Upper shell of a classroom robot's controller. Datum: the case's centre, at the level of its lowest side holes; X across, Y to the rear, Z up.

- Base: meets it at Z = −5, outline 88.6 × 85.6 mm.
- Main board: top face at Z = 16.1. Four 2.2 mm tapping screws at (±24, ±32) come up through it to Z = 22.2.
- Display: 34 × 36 × 2.6 mm, centred at Y = 7, put in from above; its flex leaves downward at Y = 22.5. A bezel, 40 mm square and 1.2 mm thick, is glued over it.
- Button: 10 mm square with cut corners, at Y = −23, dropped in from inside; its flange stays in.
- Charging socket: axis at X = 14, Z = 19.1, in the rear wall.
- Side panels: slide in from below and close the shell's two open sides, from X = ±27.1 on top out to ±44.9, and over 75.2 mm in Y at Z = −5. Their flanges are 1.5 mm thick, at X = ±39.2 to ±40.7, and end at Z = 16.
- Microphone behind the front wall, near Z = 15.

A finger presses the screen with 20 N. At most 32 mm above datum. 20,000 a year.

The finger's 20 N must not bend the board, so the display lies in a tray of the shell itself. Its floor is 1.5 mm thick. Spread over 34.5 × 36.5 mm, the push is 0.016 MPa and bends the floor less than 0.2 mm; a single fingertip in the middle bends it more and is to be tested. A slot in the floor lets the flex through, and a 40.2 mm recess above takes the bezel flush.

ABS gives a good visible face, takes the glue and holds screw threads. The walls are 2 mm, and facets with rounded edges keep the top at Z = 29. Injection moulding needs a slide at the front, for seven 1 mm microphone holes and a dimple, and one at the rear, for the 6.4 mm charging hole.

Four posts come down to the board and clamp it as the screws pull up. Some of the finger's push goes down them too, but there the base's own posts stand right under the board, so it is squeezed and not bent. Ribs in the corners form grooves for the panels' flanges, and a block closes each groove at Z = 16.05 as a stop. The button's hole has 0.25 mm of play a side.

The model, in build123d:

```python
"""Case top."""

import functools
import math
from build123d import *

DRAFT, CORE_DRAFT = 0.7, 0.55
LEAN = math.tan(math.radians(DRAFT))
SOCKET_UNDER = 5
SMALL_PILOT = 1.7
CASE_X = 44.3
CASE_Y = 42.8
CASE_TOP = 29
CASE_SEAM = -5
CASE_WALL = 2
PANEL_X, PANEL_Y, PANEL_EDGE, PANEL_FLANGE = 44.9, 37.6, 27, 39.2
FLANGE_TOP = 16
FRONT_SEAM = ((16, -2), (23, 5.5))
PORT_Z = 9.5
SCREEN_Y = 7
BEZEL = 40
BEZEL_T = 1.2
BUTTON_Y = -23
BUTTON_W = 10
DIMPLE_AT, MICROPHONE_HOLES = 5, [(-23.5 + 2.2 * k, 15.5) for k in range(7)]
MAIN_BOARD_AT, MAIN_BOARD = PORT_Z + SOCKET_UNDER, 1.6
CASE_SCREWS = [(x, y) for x in (-24, 24) for y in (-32, 32)]
DISPLAY_FLOOR, FLEX_SLOT = 1.5, (12, 3)
DISPLAY = (34, 36, 2.6)
CHARGE_SIZE = (6, 11.5, 6)
CHARGE_X = 14
FLEX_AT = SCREEN_Y + DISPLAY[1] / 2 - 2.5


def taper(height, angle=DRAFT):
    return abs(height) * math.tan(math.radians(angle))


@functools.cache
def post(d, start, end, angle=DRAFT):
    """A round boss or hole along Z that is d across at its start, and narrows by its draft toward its end."""
    with BuildPart() as cone:
        with BuildSketch(Plane.XY.offset(start)):
            Circle(d / 2)
        extrude(amount=end - start, taper=angle)
    return cone.part


@functools.cache
def slab(wide, long, start, end, corner=0.0):
    """A rib, block or pocket along Z, of that size at its start, that narrows by its draft toward its end."""
    less = 2 * taper(end - start)
    with BuildPart() as block:
        for z, off in ((start, 0), (end, less)):
            with BuildSketch(Plane.XY.offset(z)):
                RectangleRounded(wide - off, long - off, corner) if corner else Rectangle(wide - off, long - off)
        loft(ruled=True)
    return block.part


def faceted(facets, inside=0.0):
    """A body that is symmetric in X and Y, cut by facets: each a point and the way it faces."""
    with BuildPart() as body:
        Box(120, 120, 120)
        for (x, y, z), (a, b, c) in facets:
            for sx, sy in {(sx if a else 1, sy if b else 1) for sx in (-1, 1) for sy in (-1, 1)}:
                split(bisect_by=Plane((sx * x, sy * y, z), z_dir=(sx * a, sy * b, c)).offset(-inside), keep=Keep.BOTTOM)
    return body.part


CASE_FACETS = [((0, 0, CASE_TOP), (0, 0, 1)), ((CASE_X, 0, CASE_SEAM), (1, 0, LEAN)), ((0, CASE_Y, CASE_SEAM), (0, 1, LEAN)), ((CASE_X, 0, 23.4), (0.4, 0, 1)),
               ((0, CASE_Y, 25.5), (0, 0.8, 1)), ((CASE_X, 38.6, CASE_SEAM), (1, 0.7, 1.3 * LEAN)), ((20, CASE_Y, 25.5), (0.27, 1, 0.61))]


def above(body, z):
    return split(body, Plane.XY.offset(z), Keep.TOP, mode=Mode.PRIVATE)


@functools.cache
def case_top_rooms():
    """The hollow of the top, and the two openings that take the side panels."""
    opening = slab(2 * PANEL_X, 2 * PANEL_Y + 0.2, CASE_SEAM, CASE_TOP + 0.5)
    return [above(faceted(CASE_FACETS, CASE_WALL), CASE_SEAM)] + [Pos(side * (PANEL_EDGE + PANEL_X - taper(CASE_TOP - CASE_SEAM)), 0) * opening for side in (-1, 1)]


def case_top_recesses():
    """The bezel's recess, and under it the tray in which the display lies."""
    glass = CASE_TOP - BEZEL_T
    return [Pos(0, SCREEN_Y) * slab(BEZEL + 0.2, BEZEL + 0.2, CASE_TOP, glass, 3), Pos(0, SCREEN_Y) * slab(DISPLAY[0] + 0.5, DISPLAY[1] + 0.5, glass, glass - DISPLAY[2])]


def flex_slot():
    floor = CASE_TOP - BEZEL_T - DISPLAY[2]
    return Pos(0, FLEX_AT) * slab(*FLEX_SLOT, floor - DISPLAY_FLOOR, floor, 1)


def case_front_marks():
    """The dimple, the microphone's holes, and the seam line under them."""
    (x, z), (end, rise) = FRONT_SEAM
    with BuildPart() as seam:
        with BuildSketch(Plane.XZ.offset(CASE_Y - 0.4)):
            Polygon((0, z - 0.4), (x + 0.2, z - 0.4), (end + 0.55, rise), (end - 0.55, rise), (x - 0.2, z + 0.4), (0, z + 0.4), align=None)
            mirror(about=Plane.YZ)
        extrude(amount=1)
    return [seam.part, Pos(0, -CASE_Y - 9.5, DIMPLE_AT) * Sphere(10.6, mode=Mode.PRIVATE)] + [Pos(x, 1 - CASE_Y, z) * Cylinder(0.5, 6, rotation=(90, 0, 0), mode=Mode.PRIVATE) for x, z in MICROPHONE_HOLES]


def charging_hole():
    return Pos(CHARGE_X, CASE_Y - 1, MAIN_BOARD_AT + MAIN_BOARD + CHARGE_SIZE[2] / 2) * Cylinder(3.2, 6, rotation=(90, 0, 0), mode=Mode.PRIVATE)


def button_sketch(more=0.0):
    with BuildSketch() as key:
        Rectangle(BUTTON_W + more, BUTTON_W + more)
        chamfer(key.vertices(), 1.6)
    return key.sketch


def corner_ribs():
    """A rib in each corner of the top forms the groove for a panel's flange; a block ends the groove, and rests on the flange."""
    wall = faceted(CASE_FACETS, CASE_WALL / 2)
    with BuildPart() as ribs:
        with GridLocations(2 * (PANEL_FLANGE - 0.9), 2 * (CASE_Y - 2.7), 2, 2):
            add(slab(1.7, 3.3, CASE_TOP - 5, CASE_SEAM))
        with GridLocations(2 * (PANEL_FLANGE + 1.6), 2 * (CASE_Y - 2.7), 2, 2):
            add(slab(5, 4.4, CASE_TOP - 5, FLANGE_TOP + 0.05))
        add(wall, mode=Mode.INTERSECT)
    return ribs.part


roof, board = CASE_TOP - CASE_WALL, MAIN_BOARD_AT + MAIN_BOARD
marks, rooms, ribs = case_front_marks() + [charging_hole()], case_top_rooms(), corner_ribs()
with BuildPart() as top:
    add(faceted(CASE_FACETS))
    fillet(top.edges().filter_by(lambda e: e.center().Z > CASE_SEAM - 30), 1.2)
    split(bisect_by=Plane.XY.offset(CASE_SEAM))
    add(rooms, mode=Mode.SUBTRACT)
    with Locations((0, SCREEN_Y)):
        add(slab(BEZEL + 3, BEZEL + 3, roof + 0.1, roof - 0.8, 3))
        add(slab(DISPLAY[0] + 3.5, DISPLAY[1] + 3.5, roof, CASE_TOP - BEZEL_T - DISPLAY[2] - DISPLAY_FLOOR, 1.5))
    add([flex_slot(), *case_top_recesses()], mode=Mode.SUBTRACT)
    extrude(Pos(0, BUTTON_Y, roof) * button_sketch(0.5), CASE_WALL, mode=Mode.SUBTRACT)
    with Locations(*CASE_SCREWS):
        add(post(5.2, roof + 0.1, board))
        add(post(SMALL_PILOT + 0.15, board, roof - 0.5, CORE_DRAFT), mode=Mode.SUBTRACT)
    add(ribs)
    add(marks, mode=Mode.SUBTRACT)

result = top.part
```
